This part holds a swivelling ball bearing insert to a machine wall. Heights count from the wall.

- Wall: four M10 bolts on an 82.5 mm square; spigot 93.7 h7, 2.5 mm high.
- Insert: a 62.01 mm steel sphere, 18 mm wide, centred at 20 mm, with a 39.7 mm core from 15.9 mm behind to 22.2 mm ahead. It fits 0.005 to 0.015 mm tight, tilts 5° any way, and comes out edgewise at the front.
- Grease reaches a channel round the insert, 4.8 mm behind its centre, from a nipple with a 1/4-28 thread 5.5 mm long and a 7 mm hexagon.
- End cover: 64 mm mouth; groove 65.5 mm across, 2 mm wide, behind a 2.5 mm lip.
- Shaft screws need key access from 34 mm up.
- Room: 120 mm square.
- Load: 11.2 kN radial, 2.24 kN thrust; -20 to 120 °C.
- 50,000 a year.

The seat fit decides the metal. Aluminium would outgrow a steel insert by about 0.07 mm when hot and let it loose, so this is cast iron, sand cast and then machined, with the seat ground.

The 62 mm seat narrows to 60.1 mm at its front rim, which traps the insert. Two slots, 62.6 mm across, let it in edgewise. They start at the sphere's centre, so the grease groove 4.8 mm behind stays closed. A short channel joins that groove to the port. At 5° of tilt the core's rear edge swings to just under 2.5 mm from the wall, so the spigot needs a 45 mm hole in its middle.

The flange is 108 mm square and 11 mm thick, with 13 mm pads at the bolts. A 6 mm pocket lightens the back and leaves corner lands. Over the pocket the pads are 7 mm thick. At worst, 11.2 kN along a diagonal, 20 mm off the wall, pulls one bolt with 1.9 kN, and the thrust adds 0.56 kN. At the boss's foot, 17 mm away, that bends the pad and the 11 mm of 5 mm plate on each side of it to about 155 MPa; grey iron breaks near 200 MPa, so little is in hand. The boss stops at 32.5 mm, below the screws. Its 7° flank and the flange's 1.2° sides leave the sand cleanly.

The model, in FreeCAD:

```python
"""Housing."""

import math
import FreeCAD as App
import Part
from FreeCAD import Vector

FLANGE = 108
BOLT_SQUARE, BOLT_HOLE, BOLT_CHAMFER = 82.5, 11.5, 0.3  # ISO 3228 size 206, for M10
CORNER_R = (FLANGE - BOLT_SQUARE) / 2
PLATE_H, PAD_H, BOSS_H = 11, 13, 32.5
PAD_L, PAD_W, PAD_SLOPE = 143.5, 26.5, 20
BOSS_D, BOSS_DRAFT, BOSS_R = 82, 7, 1.5
EDGE_R, ROUND_R, COVE_R, FOOT_R = 0.8, 1, 2, 2.5
DRAFT = 1.2  # the flange's sides leave the sand
POCKET_L, POCKET_W, POCKET_D, POCKET_H, POCKET_R, POCKET_DRAFT = 95, 55, 90, 6, 5, 5
RECESS_D, RECESS_H = 93.7, 3.2  # takes a centring spigot of the machine wall
STEP_D = POCKET_D - 2 * RECESS_H * math.tan(math.radians(POCKET_DRAFT))  # where the recess's floor meets the pocket
EDGE_BREAK = 0.4  # on the turned edges that a hand meets
FLARE_D, FLARE_END_D, FLARE_H, FLARE_R = 63, 62, 9.5, 2.5
THROAT_D, THROAT_H = 60.5, 11  # turned, so that the seat covers the ring's grease channel at full tilt
MOUTH_D, MOUTH_H = 64, 28
COVER_D, COVER_W = 65.5, 2  # groove that an end cover snaps into
SPOT_X, SPOT_Y, SPOT_R, SPOT_DEEP = 25, 47.5, 3, 1  # drilling spot for a dowel
CENTRE_H = 20
SEAT_D = 62  # ISO 3228 spherical seat
SEAT_RIM_D = math.sqrt(SEAT_D ** 2 - 4 * (MOUTH_H - CENTRE_H) ** 2)
SLOT_D, SLOT_ANGLE, SLOT_CUTTER = 62.6, 40, 9.525  # loading slots, top and bottom
GREASE_Z = 4.8  # from the seat's centre back to the grease groove
GROOVE_D, GROOVE_W = 64, 2.5  # behind the slots, so that no grease leaks through them
FEED_X, FEED_CUTTER, FEED_W = 26.5, 12, 8  # channel from the port to the groove
PORT_H, PORT_X, PORT_FACE_D = 22.5, 39, 8.5  # the spot face under the hexagon
PORT_D = 6.35
NIPPLE_HEX_H = 3

Z = Vector(0, 0, 1)


def inset(height, angle):
    """How far a face that leans by angle moves in over a height."""
    return height * math.tan(math.radians(angle))


def rounded_rectangle(length, width, radius, z):
    """A centred wire at height z."""
    x, y = length / 2 - radius, width / 2 - radius
    centres = [(x, y), (-x, y), (-x, -y), (x, -y)]
    arcs = [Part.makeCircle(radius, Vector(cx, cy, z), Z, 90 * i, 90 * i + 90) for i, (cx, cy) in enumerate(centres)]
    edges = []
    for i, arc in enumerate(arcs):
        before = arcs[i - 1]
        edges.append(Part.makeLine(before.valueAt(before.LastParameter), arc.valueAt(arc.FirstParameter)))
        edges.append(arc)
    return Part.Wire(edges)


def drafted_block(length, width, radius, height, draft):
    """A rounded block on the XY plane, narrower towards the top."""
    d = inset(height, draft)
    return Part.makeLoft([rounded_rectangle(length, width, radius, 0),
                          rounded_rectangle(length - 2 * d, width - 2 * d, radius - d, height)], True, True)


def pad_outline(half_width, z):
    """The pads' outline at height z: a diagonal cross with round ends and round inner corners."""
    tip = (PAD_L - PAD_W) / 2
    corner = PAD_W / 2 + CORNER_R
    up = Vector(0, 0, z)
    edges = []
    for angle in (45, 135, 225, 315):
        a = math.radians(angle)
        u = Vector(math.cos(a), math.sin(a), 0)
        v = Vector(-math.sin(a), math.cos(a), 0)
        edges += [
            Part.makeCircle(half_width, u * tip + up, Z, angle - 90, angle + 90),
            Part.makeLine(u * tip + v * half_width + up, u * corner + v * half_width + up),
            Part.makeCircle(corner - half_width, u * corner + v * corner + up, Z, angle + 180, angle + 270),
            Part.makeLine(u * half_width + v * corner + up, u * half_width + v * tip + up),
        ]
    return Part.Wire(edges)


def flat_faces(shape):
    """The faces parallel to the XY plane, from the lowest up."""
    flats = [f for f in shape.Faces if isinstance(f.Surface, Part.Plane) and abs(f.Surface.Axis.z) > 0.9999]
    return sorted(flats, key=lambda f: f.CenterOfMass.z)


def inner_edges(face):
    """The edges of a face's only opening."""
    return min(face.Wires, key=lambda w: w.BoundBox.DiagonalLength).Edges


def cast_body():
    """The housing's cast faces, before the seat and the holes are cut."""
    # Plate, with a pad along each diagonal
    casting = Part.makeBox(PAD_L, PAD_L, PLATE_H, Vector(-PAD_L / 2, -PAD_L / 2, 0))
    pads = Part.makeLoft([pad_outline(PAD_W / 2, PLATE_H),
                          pad_outline(PAD_W / 2 - inset(PAD_H - PLATE_H, PAD_SLOPE), PAD_H)], True, True)
    casting = casting.fuse(pads).removeSplitter()
    casting = casting.makeFillet(ROUND_R, [e for e in casting.Edges if e.CenterOfMass.z > PAD_H - 0.01])
    casting = casting.makeFillet(COVE_R, inner_edges(flat_faces(casting)[1]))
    # Boss
    boss_h = BOSS_H - PLATE_H
    boss = Part.makeCone(BOSS_D / 2, BOSS_D / 2 - inset(boss_h, BOSS_DRAFT), boss_h, Vector(0, 0, PLATE_H))
    casting = casting.fuse(boss).removeSplitter()
    flank = sorted(casting.Faces, key=lambda f: f.CenterOfMass.z)[-2]
    casting = casting.makeFillet(FOOT_R, [e for e in flank.Edges if e.CenterOfMass.z < PAD_H + 1])
    casting = casting.makeFillet(BOSS_R, [e for e in casting.Edges if e.CenterOfMass.z > BOSS_H - 0.01])
    # Square outline, rounded at the front and the back
    outline = drafted_block(FLANGE, FLANGE, CORNER_R, BOSS_H + 1, DRAFT)
    casting = casting.common(outline)
    sides = Part.Compound(sorted(outline.Faces, key=lambda f: f.CenterOfMass.z)[1:-1])
    rims = []
    for e in casting.Edges:
        middle = (e.FirstParameter + e.LastParameter) / 2
        on_side = Part.Vertex(e.valueAt(middle)).distToShape(sides)[0] < 0.01
        if on_side and abs(e.tangentAt(middle).z) < 0.9:
            rims.append(e)
    casting = casting.makeFillet(EDGE_R, rims)
    # Cross-shaped pocket in the back
    pocket = drafted_block(POCKET_L, POCKET_W, POCKET_R, POCKET_H, POCKET_DRAFT).multiFuse([
        drafted_block(POCKET_W, POCKET_L, POCKET_R, POCKET_H, POCKET_DRAFT),
        Part.makeCone(POCKET_D / 2, POCKET_D / 2 - inset(POCKET_H, POCKET_DRAFT), POCKET_H),
    ]).removeSplitter()
    casting = casting.cut(pocket)
    casting = casting.makeFillet(COVE_R, [
        e for e in casting.Edges
        if 1 < e.CenterOfMass.z < POCKET_H - 1 and math.hypot(e.CenterOfMass.x, e.CenterOfMass.y) < POCKET_D / 2])
    back, floor = flat_faces(casting)[:2]
    casting = casting.makeFillet(EDGE_R, floor.Edges + inner_edges(back))
    # Flared throat behind the seat
    casting = casting.cut(Part.makeCone(FLARE_D / 2, FLARE_END_D / 2, FLARE_H - POCKET_H, Vector(0, 0, POCKET_H)))
    casting = casting.makeFillet(FLARE_R, [
        e for e in casting.Edges if e.CenterOfMass.distanceToPoint(Vector(0, 0, POCKET_H)) < 0.01])
    return casting.cut(Part.makeSphere(SPOT_R, Vector(-SPOT_X, SPOT_Y, PLATE_H + SPOT_R - SPOT_DEEP)))


housing = cast_body()
housing = housing.cut(Part.makeCylinder(RECESS_D / 2, 2 * RECESS_H, Vector(0, 0, -RECESS_H)))
housing = housing.cut(Part.makeCylinder(THROAT_D / 2, 2 * THROAT_H, Vector(0, 0, -THROAT_H)))

# Mouth and cover groove
housing = housing.cut(Part.makeCylinder(MOUTH_D / 2, BOSS_H, Vector(0, 0, MOUTH_H)))
housing = housing.makeFillet(EDGE_R, [
    e for e in housing.Edges if e.CenterOfMass.z > BOSS_H - 0.01 and e.BoundBox.XMax < MOUTH_D / 2 + 1])
housing = housing.cut(Part.makeCylinder(COVER_D / 2, COVER_W, Vector(0, 0, MOUTH_H)))

# Spherical seat and loading slots
centre = Vector(0, 0, CENTRE_H)
housing = housing.cut(Part.makeSphere(SEAT_D / 2, centre).rotated(centre, Z, 180))
for side in (90, 270):
    start, end = side - SLOT_ANGLE / 2, side + SLOT_ANGLE / 2
    path_r = (SLOT_D - SLOT_CUTTER) / 2
    first, last = [centre + Vector(path_r * math.cos(math.radians(a)), path_r * math.sin(math.radians(a)), 0)
                   for a in (start, end)]
    slot = Part.Wire([
        Part.makeCircle(SLOT_D / 2, centre, Z, start, end),
        Part.makeCircle(SLOT_CUTTER / 2, last, Z, end, end + 180),
        Part.makeCircle(SLOT_D / 2 - SLOT_CUTTER, centre, Z, start, end),
        Part.makeCircle(SLOT_CUTTER / 2, first, Z, start + 180, start + 360),
    ])
    housing = housing.cut(Part.Face(slot).extrude(Vector(0, 0, BOSS_H)))

# Turned chamfers, open to the back (-1) or to the front (1)
for bore, z, way in ((RECESS_D, 0, -1), (STEP_D, RECESS_H, -1), (THROAT_D, FLARE_H, -1),
                     (SEAT_RIM_D, MOUTH_H, 1), (MOUTH_D, MOUTH_H + COVER_W, -1)):
    housing = housing.cut(Part.makeCone(bore / 2 + EDGE_BREAK, bore / 2 - EDGE_BREAK, 2 * EDGE_BREAK,
                                        Vector(0, 0, z), Vector(0, 0, -way)))

# Grease groove, its feed channel and the port
groove_z = CENTRE_H - GREASE_Z - GROOVE_W / 2
housing = housing.cut(Part.makeCylinder(GROOVE_D / 2, GROOVE_W, Vector(0, 0, groove_z)))
housing = housing.cut(Part.makeCylinder(FEED_CUTTER / 2, FEED_W, Vector(FEED_X, 0, groove_z)))
port = App.Placement(Vector(PORT_X, 0, PORT_H), App.Rotation(Vector(1, 1, 1), 120))  # its z points along X
for cutter in (Part.makeCylinder(PORT_FACE_D / 2, NIPPLE_HEX_H),
               Part.makeCylinder(PORT_D / 2, PORT_X / 2, Vector(0, 0, -PORT_X / 2))):
    housing = housing.cut(cutter.transformed(port.toMatrix()))

# Bolt holes
sink_r = BOLT_HOLE / 2 + BOLT_CHAMFER
for x in (-BOLT_SQUARE / 2, BOLT_SQUARE / 2):
    for y in (-BOLT_SQUARE / 2, BOLT_SQUARE / 2):
        housing = housing.cut(Part.makeCylinder(BOLT_HOLE / 2, PAD_H, Vector(x, y, 0)))
        housing = housing.cut(Part.makeCone(sink_r, 0, sink_r, Vector(x, y, PAD_H), Vector(0, 0, -1)))
        housing = housing.cut(Part.makeCone(sink_r, 0, sink_r, Vector(x, y, 0)))

result = housing
Part.show(result)
```
